The rear end of an air cylinder has to swing on a machine's bracket. Design the piece between them, 20,000 a year.

Datum: the cylinder's rear face, 64 mm square. It has a pilot 39.85 mm in diameter and 4 mm tall, and four M8 female threads on a 46.5 mm square that begin 4.8 mm below the face and end at 17.8 mm. Screws may be tightened to 5 kN each.

The bracket's pin is 12 mm in diameter, 27 mm from the datum and parallel to two sides of the square. It suits 60 mm over your outer faces. The bracket's eye on it is 32 -0.2/-0.6 mm wide with a 12 mm radius, and the bracket's base is 30 mm beyond the pin. The cylinder swings 45 degrees each way, without grease. Thrust: 2,356 N toward the bracket, 1,979 N away. Damp, -20 to 80 °C.

Two lugs on a plate straddle the eye. The shape holds no air and its walls are moderate, so pressure die-casting in A380 suits the volume. The seat, the face and the lug bores are machined.

The lugs stand 32 mm apart at the foot and open slightly with draft. Each is bored to 14 mm for a polymer bush, which runs dry on the pin. Beside the bore 8.6 x 13.4 mm remains: 990 / 115 = 8.6 MPa on the pull. Hollows 16.5 mm deep in the lug roots keep thick metal out of the casting and stop short of the bores.

The plate is 9.5 mm thick, with a 40 mm seat 4.5 mm deep for the pilot. Recesses leave 5 mm under the screw heads, so M8 x 20 screws reach 15 mm past the datum, and the heads stand only 3.5 mm above the plate. At 45 degrees plate and heads reach about 11 mm past the pin, well short of the base.

The part in FreeCAD (millimetres):

```python
"""Swivel flange."""

import math
import FreeCAD as App
import Part
from FreeCAD import Vector

SQUARE, SCREW_SQUARE = 64, 46.5
HALF, CORNER = SQUARE / 2, SCREW_SQUARE / 2
CORNERS = [(CORNER, CORNER), (-CORNER, CORNER), (-CORNER, -CORNER), (CORNER, -CORNER)]
LOBE_R = HALF - CORNER
FLANGE_T, FLANGE_DRAFT, FLANGE_EDGE_R = 9.5, 1.5, 0.6
FLANGE_SEAT_D, FLANGE_SEAT_DEPTH = 40, 4.5
FLANGE_HOLE_D, FLANGE_BORE_D, FLANGE_GRIP = 9, 14.2, 5
LEDGE_AT, LEDGE_DEPTH = 23, 1.2
LUG_DRAFT, LUG_LEAD = 1, 0.7
LUG_GAP, LUG_SPAN, LUG_ROOT_W, LUG_R, LUG_BLEND = 32, 60, 25.5, 11.3, 1
LUG_MIDDLE = (LUG_GAP + LUG_SPAN) / 4
PIVOT_AT = 27
LUG_BORE = 14
LUG_CORE_W, LUG_CORE_T, LUG_CORE_AT, LUG_CORE_DEPTH = 19, 5, 24.2, 16.5
EJECTOR_D, LUG_EJECTOR_D, EJECTOR_DEPTH = 5.5, 4, 0.2
EJECTOR_MARKS = [(13.5, 0, FLANGE_T), (-13.5, 0, FLANGE_T), (27.5, 9, FLANGE_T - LEDGE_DEPTH)]


def tan(degrees):
    return math.tan(math.radians(degrees))


def section(points):
    """A closed outline; on the XZ plane it is the half section of a round piece."""
    corners = [Vector(*p) for p in points]
    return Part.Face(Part.makePolygon(corners + corners[:1]))


def rounded_rectangle(length, width, radius, center):
    """A wire parallel to the XY plane."""
    x, y = length / 2 - radius, width / 2 - radius
    arcs = [
        Part.makeCircle(radius, center + Vector(cx, cy, 0), Vector(0, 0, 1), start, start + 90)
        for cx, cy, start in [(x, y, 0), (-x, y, 90), (-x, -y, 180), (x, -y, 270)]
    ]
    edges = []
    for i, arc in enumerate(arcs):
        following = arcs[(i + 1) % 4]
        edges += [arc, Part.makeLine(arc.Vertexes[-1].Point, following.Vertexes[0].Point)]
    return Part.Wire(edges)


def drafted_block(length, width, radius, height, draft, base, edge_r):
    """A rounded block that narrows upwards, with its top edges rounded."""
    inset = height * tan(draft)
    bottom = rounded_rectangle(length, width, radius, base)
    top = rounded_rectangle(length - 2 * inset, width - 2 * inset, radius - inset, base + Vector(0, 0, height))
    block = Part.makeLoft([bottom, top], True, True)
    return block.makeFillet(edge_r, [e for e in block.Edges if e.CenterOfMass.z > base.z + height - 0.01])


def flange_block():
    """The swivel flange's die-cast shape, without what is machined."""
    block = drafted_block(SQUARE, SQUARE, LOBE_R, FLANGE_T, FLANGE_DRAFT, Vector(0, 0, 0), FLANGE_EDGE_R)

    ledge_z = FLANGE_T - LEDGE_DEPTH
    lobes = [Part.makeCylinder(LOBE_R + 0.1, LEDGE_DEPTH, Vector(x, y, ledge_z)) for x, y in CORNERS]
    for x in (LEDGE_AT, -LEDGE_AT - HALF):
        ledge = Part.makeBox(HALF, SCREW_SQUARE, LEDGE_DEPTH, Vector(x, -CORNER, ledge_z))
        block = block.cut(ledge.cut(lobes))
    block = block.removeSplitter()
    ledges = [e for e in block.Edges if abs(e.CenterOfMass.z - ledge_z) < 0.01]
    block = block.makeFillet(FLANGE_EDGE_R, [e for e in ledges if abs(e.CenterOfMass.x) > HALF - 1])

    rise, foot = PIVOT_AT - FLANGE_T, LUG_ROOT_W / 2
    lean = math.acos(LUG_R / math.hypot(foot, rise)) - math.atan2(rise, foot)
    touch = (LUG_R * math.cos(lean), PIVOT_AT + LUG_R * math.sin(lean))
    left, right = Vector(-touch[0], 0, touch[1]), Vector(touch[0], 0, touch[1])
    sides = Part.makePolygon([left, Vector(-foot, 0, FLANGE_T), Vector(foot, 0, FLANGE_T), right])
    crown = Part.Arc(right, Vector(0, 0, PIVOT_AT + LUG_R), left).toShape()
    outline = Part.Face(Part.Wire(sides.Edges + [crown]))
    thin = HALF * tan(LUG_DRAFT)
    for side in (1, -1):
        inner, outer = side * LUG_GAP / 2, side * LUG_SPAN / 2
        wedge = section([
            (-HALF, inner, FLANGE_T),
            (-HALF, outer, FLANGE_T),
            (-HALF, outer - side * thin, FLANGE_T + HALF),
            (-HALF, inner + side * thin, FLANGE_T + HALF),
        ]).extrude(Vector(SQUARE, 0, 0))
        lug = outline.extrude(Vector(0, side * HALF, 0)).common(wedge)
        block = block.fuse(lug).removeSplitter()
    block = block.makeFillet(
        LUG_BLEND,
        [e for e in block.Edges if e.BoundBox.ZMax > FLANGE_T + 1 and e.BoundBox.YLength < 1],
    )
    plate = [
        f for f in block.Faces
        if isinstance(f.Surface, Part.Plane) and f.BoundBox.ZLength < 0.01 and abs(f.CenterOfMass.z - FLANGE_T) < 0.1
    ][0]
    inner_wires = [w for w in plate.Wires if not w.isSame(plate.OuterWire)]
    block = block.makeFillet(LUG_BLEND, [e for w in inner_wires for e in w.Edges])

    bore_depth = FLANGE_T - FLANGE_GRIP + 1
    bore_r = FLANGE_BORE_D / 2
    block = block.cut([
        Part.makeCone(bore_r, bore_r + bore_depth * tan(4), bore_depth, Vector(x, y, FLANGE_GRIP))
        for x, y in CORNERS
    ])
    block = block.makeFillet(
        0.5,
        [e for e in block.Edges if isinstance(e.Curve, Part.Circle) and abs(e.CenterOfMass.z - FLANGE_GRIP) < 0.01],
    )

    cuts = []
    for side in (1, -1):
        cuts.append(Part.makeCone(
            LUG_BORE / 2 + LUG_LEAD, LUG_BORE / 2 - 0.4, LUG_LEAD + 0.4,
            Vector(0, side * LUG_SPAN / 2, PIVOT_AT), Vector(0, -side, 0),
        ))
    for x, y, z in EJECTOR_MARKS:
        cuts.append(Part.makeCylinder(EJECTOR_D / 2, 2 * EJECTOR_DEPTH, Vector(x, y, z - EJECTOR_DEPTH)))
    for side in (1, -1):
        mark = Vector(0, side * LUG_MIDDLE, PIVOT_AT + LUG_R - 1.5 * EJECTOR_DEPTH)
        cuts.append(Part.makeCylinder(LUG_EJECTOR_D / 2, 3 * EJECTOR_DEPTH, mark))
    return block.cut(cuts)


def lug_cores():
    """The hollows in the lugs' roots, from 1 mm outside the mounting face."""
    return [
        drafted_block(LUG_CORE_W, LUG_CORE_T, 2, LUG_CORE_DEPTH + 1, 2.5, Vector(0, side * LUG_CORE_AT, -1), 1)
        for side in (1, -1)
    ]


FLANGE_SEAT = [
    (0, 0, 0),
    (FLANGE_SEAT_D / 2 + 0.5, 0, 0),
    (FLANGE_SEAT_D / 2, 0, 0.5),
    (FLANGE_SEAT_D / 2, 0, FLANGE_SEAT_DEPTH),
    (0, 0, FLANGE_SEAT_DEPTH),
]

flange = flange_block()
flange = flange.cut(lug_cores())
flange = flange.cut(section(FLANGE_SEAT).revolve(Vector(0, 0, 0), Vector(0, 0, 1), 360))
flange = flange.cut([Part.makeCylinder(FLANGE_HOLE_D / 2, FLANGE_T + 2, Vector(x, y, -1)) for x, y in CORNERS])
flange = flange.cut(Part.makeCylinder(LUG_BORE / 2, SQUARE, Vector(0, -HALF, PIVOT_AT), Vector(0, 1, 0)))

result = flange.removeSplitter()
Part.show(result)
```
